A 2.7 kg battery lies across the robot's floor and must not jump at a kerb, where it sees 3 g. Two of these parts hold it down, 65 mm each side of the robot's centreline. To change the battery, a mechanic slides it out endways with these parts still in place.

Seen along the sliding direction, with the datum on the floor at the battery's middle, the pack is 80 mm wide and 62 mm high. A foam pad, 3 mm thick and working at 2 mm, goes on top. The floor is 2 mm aluminium sheet. A tray hangs 67 mm above it, the floor's step is 61 mm ahead and relays stand 78 mm behind. Other parts stop the pack endways. Make 600 a year.

The pack needs a bridge that it can slide through, fixed to the floor for good. I fold it from 1.5 mm 5052 sheet, which spot welds to the aluminium floor, so there are no screws to work loose under the battery.

Inside it is 81 mm wide, 0.5 mm clear on each side of the pack, and 64 mm high for battery and squeezed foam. The top ends at 65.5 mm, 1.5 mm below the tray. Each foot reaches 15 mm outward, flat on the floor, for the welds.

At 3 g the pack lifts with 79 N, about 40 N on each strap. Over an 81 mm span that bends the 40 mm wide top by 0.8 N m at most, or 54 MPa, well inside the sheet's yield. The free corners are rounded to 3 mm. Powder coat follows the welding.

CAD program (CadQuery, mm):

```python
"""Battery strap."""

import cadquery as cq

SKIN = 1.5
FOAM_GAP = 2
BATTERY = (230, 80, 62)
BATTERY_PLAY = 0.5
STRAP_W = 40
STRAP_FOOT = 15

half, top = BATTERY[1] / 2 + BATTERY_PLAY + SKIN, BATTERY[2] + FOAM_GAP + SKIN
toe = half + STRAP_FOOT
corner = 3

strap = (
    cq.Workplane("XZ")
    .polyline([
        (-toe, SKIN), (-half, SKIN), (-half, top), (half, top), (half, SKIN), (toe, SKIN),
        (toe, 0), (half - SKIN, 0), (half - SKIN, top - SKIN),
        (-half + SKIN, top - SKIN), (-half + SKIN, 0), (-toe, 0),
    ])
    .close()
    .extrude(STRAP_W / 2, both=True)
)

# bent on an inner radius of SKIN
strap = (
    strap.edges("|Y")
    .filter(lambda e: abs(e.Center().x) < toe - 1 and SKIN / 2 < e.Center().z < top - SKIN / 2)
    .fillet(SKIN)
)
strap = (
    strap.edges("|Y and (<Z or >Z)")
    .filter(lambda e: abs(e.Center().x) < toe - 1)
    .fillet(2 * SKIN)
)

# rounded corners of the feet
strap = strap.edges("|Z and (<X or >X)").fillet(corner)

result = strap
```
